- Carries one drawer slide between a chest's back frame and its front post. Four per chest, two on each side: 6,000 a year.
- Datums: the upright's front face, the plane that the slide lies on, and the slide's mid-height.
- Slide: 45 mm high, with 4 mm screws that go 19 mm into the wood, 65, 161 and 257 mm ahead of the upright.
- The upright has two 8 × 30 dowels, 11 mm outboard of the slide plane, at ±12 in height.
- The front post's face meets the slide plane 280 mm ahead of the upright, and slopes back outboard at 43.5° off square. The post is drilled for two 4.2 mm screws square to that face, 14.4 mm outboard, at ±22.
- The smaller of the two drawer openings is 178 mm high.
- Worst load: 370 N up at the upright, 690 N down at the post.
- Hidden, indoors.

One shape can serve both sides of the chest if it is symmetrical about its mid-height, because turning it over changes its hand. The bearer is therefore a sawn pine batten with every hole on the middle or in pairs about it.

It is 22 mm thick, so the 19 mm slide pilots stop 3 mm short of the far face. It is 72 mm high, which keeps the post screws 14 mm from each edge, more than three diameters. The front end is mitred to the post.

Those screws run square to the mitre, so their heads sit in flat-bottomed 10 mm pockets with 13 mm of wood beneath; a 38 mm screw then reaches 25 mm into the post. Bending is slight, even if the middle slide screw takes all the lift: 370 N × 161 mm on a 22 × 72 section is 3.1 MPa.

CAD program (CadQuery, mm):

```python
"""Bearer. A right-hand bearer, from its rear end; turned over it is a left-hand one.

x = 0 is the middle of its thickness, so the slide lies on x = -11; +x is outboard and -y is ahead.
"""

from math import cos, radians, sin, sqrt, tan
import cadquery as cq

R = 447  # face of rails, borders and shut drawers
POST = 50
POST_ANGLE = 43.5
POST_R = sqrt(R**2 - (POST / 2) ** 2) - POST / 2  # a post's outer corners lie on the case's face
BEARER_X, BEARER_T, BEARER_H = 254, 22, 72
UPRIGHT_X = BEARER_X + BEARER_T / 2
POCKET_D, POCKET_ACROSS, POCKET_PITCH, POCKET_WALL = 10, 6, 44, 13
DOWEL = (8, 30)
DOWEL_ROOM = 1
DOWEL_PITCH = 24
FRAME_PILOT = 2.8
FRAME_HOLE = 4.5
PILOT_DEPTH = {"deck": 20, "back": 16, "fitting": 24, "post": 28, "bearer": 19, "drawer": 10, "ear": 18}
SLIDE_FRONT = -319
SLIDE_SCREWS = {"outer": (37, 133, 229), "inner": (35, 125, 215)}  # the stock 45 x 250 slide's holes, the outer ones to System 32
SIDES = (-1, 1)

# Where the bearer's screws enter the back of the front post, in the bearer's own frame
angle = radians(POST_ANGLE)
post_back = POST_R - POST / 2
screw_x = post_back * sin(angle) - POCKET_ACROSS * cos(angle) - UPRIGHT_X
screw_y = POST / 2 - post_back * cos(angle) - POCKET_ACROSS * sin(angle)


def mitre_y(x):
    """The back of the post, across the bearer's thickness."""
    return screw_y + (x - screw_x) * tan(angle)


# The same screws' heads, z toward the heads and x up
pocket_heads = cq.Plane(
    origin=(screw_x - POCKET_WALL * sin(angle), screw_y + POCKET_WALL * cos(angle), 0),
    xDir=(0, 0, 1),
    normal=(-sin(angle), cos(angle), 0),
)
pocket_places = [(s * POCKET_PITCH / 2, 0) for s in SIDES]

# mitred to the back of the post
bearer = (
    cq.Workplane("XY")
    .polyline([
        (-BEARER_T / 2, 0),
        (-BEARER_T / 2, mitre_y(-BEARER_T / 2)),
        (BEARER_T / 2, mitre_y(BEARER_T / 2)),
        (BEARER_T / 2, 0),
    ])
    .close()
    .extrude(BEARER_H / 2, both=True)
)

# flat-bottomed pockets for pan heads
pockets = cq.Workplane(pocket_heads).pushPoints(pocket_places).circle(POCKET_D / 2).extrude(BEARER_T)
screw_holes = cq.Workplane(pocket_heads).pushPoints(pocket_places).circle(FRAME_HOLE / 2).extrude(-POCKET_WALL)

dowel_d, dowel_length = DOWEL
dowel_holes = (
    cq.Workplane("XZ")
    .pushPoints([(0, s * DOWEL_PITCH / 2) for s in SIDES])
    .circle(dowel_d / 2)
    .extrude(dowel_length / 2 + DOWEL_ROOM)
)

slide_pilots = (
    cq.Workplane("YZ", origin=(-BEARER_T / 2, 0, 0))
    .pushPoints([(SLIDE_FRONT + y + POST / 2, 0) for y in SLIDE_SCREWS["outer"]])
    .circle(FRAME_PILOT / 2)
    .extrude(PILOT_DEPTH["bearer"])
)

result = bearer.cut(pockets).cut(screw_holes).cut(dowel_holes).cut(slide_pilots)
```
